A safety encoder reads the steering angle of a truck's wheel from the toothed ring that turns it. This gear links the two.

Depths are measured down from the underside of the plate that carries the encoder.
- Ring: 96 teeth, module 2.5, 20° pressure angle, teeth from 25 to 47 mm deep.
- Encoder shaft: 10 mm, parallel to the ring's axis and 142.5 mm from it. It ends 15 mm deep. A flat, 4 mm from its centre, runs along all of it below the plate.
- A plate that turns with the ring lies 50 mm deep. It is under the gear while the wheel is straight, and clear of it with the wheel steered 90° to either side.
- The only torque is the encoder's own friction. The gear must not slip on its shaft, as the reading is safety-relevant.
- It must come off with hand tools. 300 a year.

The centre distance leaves 2 × 142.5 / 2.5 - 96 = 18 teeth, enough to avoid undercut at 20°. The shaft ends 10 mm above the ring's teeth, so the gear needs a long hub that reaches up to it.

It is turned from C45 and hobbed. The teeth are only 12 mm wide, as they carry next to nothing, and run on the upper part of the ring. Each is thinned by 0.12 mm for backlash. Above them a 30 mm hub brings the length to 36 mm. It stops 1 mm under the plate and grips 14 mm of shaft.

One M6 set screw, 29 mm up from the gear's lower face, meets the shaft's flat, so the gear can't turn on it. Medium threadlocker keeps the screw from working loose. The gear comes off with a hexagon key, once the wheel is steered to 90°: it must drop 14 mm to leave the shaft, and with the wheel straight the plate below leaves it only 50 - 37 = 13 mm.

The model, in CadQuery:

```python
"""Encoder pinion; z = 0 is its lower face, 37 mm deep, and z points up."""

import math
import cadquery as cq

MODULE = 2.5
BACKLASH = 0.12
ANGLE_TEETH = 18
ANGLE_SHAFT = 10


def polar(radius, angle):
    return radius * math.cos(math.radians(angle)), radius * math.sin(math.radians(angle))


def gear_outline(teeth):
    """Involute teeth of 20 degrees, the first on +x."""
    pitch, angle = MODULE * teeth / 2, math.radians(20)
    base, root, tip = pitch * math.cos(angle), pitch - 1.25 * MODULE, pitch + MODULE
    start = max(base, root)
    radii = [start + (tip - start) * (k / 4) ** 1.5 for k in range(5)]
    rolls = [math.acos(min(base / r, 1)) for r in radii]
    halves = [math.degrees((math.pi * MODULE / 2 - BACKLASH) / (2 * pitch) + math.tan(angle) - angle - math.tan(a) + a) for a in rolls]
    wire = cq.Workplane("XY").moveTo(*polar(root, -halves[0]))
    for k in range(teeth):
        middle, step = 360 * k / teeth, 360 / teeth
        rising = [polar(r, middle - h) for r, h in zip(radii, halves)]
        falling = [polar(r, middle + h) for r, h in zip(radii, halves)][::-1]
        if root < base:
            wire = wire.lineTo(*rising[0])
        wire = wire.spline(rising[1:], includeCurrent=True)
        wire = wire.threePointArc(polar(tip, middle), falling[0])
        wire = wire.spline(falling[1:], includeCurrent=True)
        if root < base:
            wire = wire.lineTo(*polar(root, middle + halves[0]))
        wire = wire.threePointArc(polar(root, middle + step / 2), polar(root, middle + step - halves[0]))
    return wire.close()


ANGLE_FACE = 12
ANGLE_PINION_H = 36
ANGLE_SET_Z = 29

hub = cq.Workplane("XY").circle(30 / 2).extrude(ANGLE_PINION_H).faces(">Z").edges().chamfer(1)
set_hole = cq.Workplane("XZ", origin=(0, 0, ANGLE_SET_Z)).circle(6 / 2).extrude(16)

pinion = (
    gear_outline(ANGLE_TEETH)
    .extrude(ANGLE_FACE)
    .union(hub)
    .cut(cq.Workplane("XY").circle(ANGLE_SHAFT / 2).extrude(ANGLE_PINION_H))
    .faces(">Z")
    .edges(cq.selectors.RadiusNthSelector(0))
    .chamfer(0.5)
    .cut(set_hole)
)

result = pinion
```
